- Carries the guide tube of a screw jack on the gearbox and holds the lower end-stop buffer.
- Datum: top of the gearbox's bearing cover, on the screw's axis.
- Cover: 46 mm recess, 5 mm deep. Four M8 screws on a 100 mm circle, first at 22.5°, hold foot and cover together against 25 kN upwards.
- A 38 mm sleeve ends flush with the datum, turning. A 32 mm screw rises from it.
- Guide tube: bore 85, outside 100, lower end at 14 mm, with four notches, 15 mm wide and 16 mm high, over the heads of the M8 screws. Eight radial M6 screws at 52 mm height, first at 0°. It passes on 44 N m.
- Buffer: 47 x 35 x 15 mm, top at 72 mm. It takes about 20 J over 5 mm.
- Screw heads on the moving nut come down to 59 mm.
- 300 a year.

Round fits on one axis make this a turned part, in C45. A 46 mm spigot, 4 mm long, centres it in the cover. The 114 mm flange is 14 mm thick and sits directly under the four screw heads, each carrying 25 / 4 = 6.25 kN.

Above the flange an 84.96 mm body fills the tube's bore for 45 mm and takes the eight radial M6 threads, 11 mm deep. At 44 N m each screw sees only about 130 N, so they mainly hold the tube down.

The body's top is at 59 mm, as high as the nut's screw heads allow. A recess there, 47.4 mm wide and 2 mm deep, locates the buffer. The 35 mm bore clears the screw by 1.5 mm all round, and widens to 40 mm at the bottom to clear the sleeve.

The part in CadQuery (millimetres):

```python
"""Tube foot."""

import cadquery as cq

SLIP = 0.04
BREAK = 0.5
LEAD_IN = 1
PITCH = {4: 0.7, 6: 1, 8: 1.25}
CLEAR = {6: 6.6, 8: 9}
COLLAR_D = 114
COLLAR_CIRCLE = 100
LIP_D = 46
SPIGOT_L = 4
FOOT_T = 14
LOWER_Z = 38
LOWER_ANGLES = range(0, 360, 45)
TUBE_BORE = 85
FOOT_L, FOOT_TAP, SLEEVE_ROOM_D, SLEEVE_ROOM_Z = 45, 11, 40, 2
BUFFER_BORE = 35
BUFFER_SEAT_D = 47.4
BUFFER_SEAT = 2


def barrel(d, z0, z1):
    return cq.Workplane("XY", origin=(0, 0, z0)).circle(d / 2).extrude(z1 - z0)


def tapped(d, depth):
    """A tapped hole to cut, with its mouth at the origin and running along -x."""
    thread = cq.Workplane("YZ").circle(d / 2).extrude(-depth)
    drill = cq.Workplane("YZ").circle(round(d - PITCH[d], 1) / 2).extrude(-depth - 2 * PITCH[d])
    return thread.union(drill)


top = FOOT_T + FOOT_L
lip = barrel(LIP_D - SLIP, -SPIGOT_L, 0).faces("<Z").edges().chamfer(BREAK)
collar = (
    barrel(COLLAR_D, 0, FOOT_T)
    .faces(">Z").edges().chamfer(LEAD_IN)
    .faces("<Z").edges().chamfer(BREAK)
)
plug = barrel(TUBE_BORE - SLIP, FOOT_T, top).faces(">Z").edges().chamfer(LEAD_IN)

foot = (
    collar.union(lip).union(plug)
    .faces(">Z").workplane(origin=(0, 0, 0))
    .cboreHole(BUFFER_BORE, BUFFER_SEAT_D, BUFFER_SEAT)
    .cut(barrel(SLEEVE_ROOM_D, -SPIGOT_L, SLEEVE_ROOM_Z))
)

collar_holes = (
    cq.Workplane("XY")
    .polarArray(COLLAR_CIRCLE / 2, 22.5, 360, 4)
    .circle(CLEAR[8] / 2)
    .extrude(FOOT_T)
)
foot = foot.cut(collar_holes)

foot_hole = tapped(6, FOOT_TAP).translate((TUBE_BORE / 2, 0, FOOT_T + LOWER_Z))
for angle in LOWER_ANGLES:
    foot = foot.cut(foot_hole.rotate((0, 0, 0), (0, 0, 1), angle))

result = foot
```
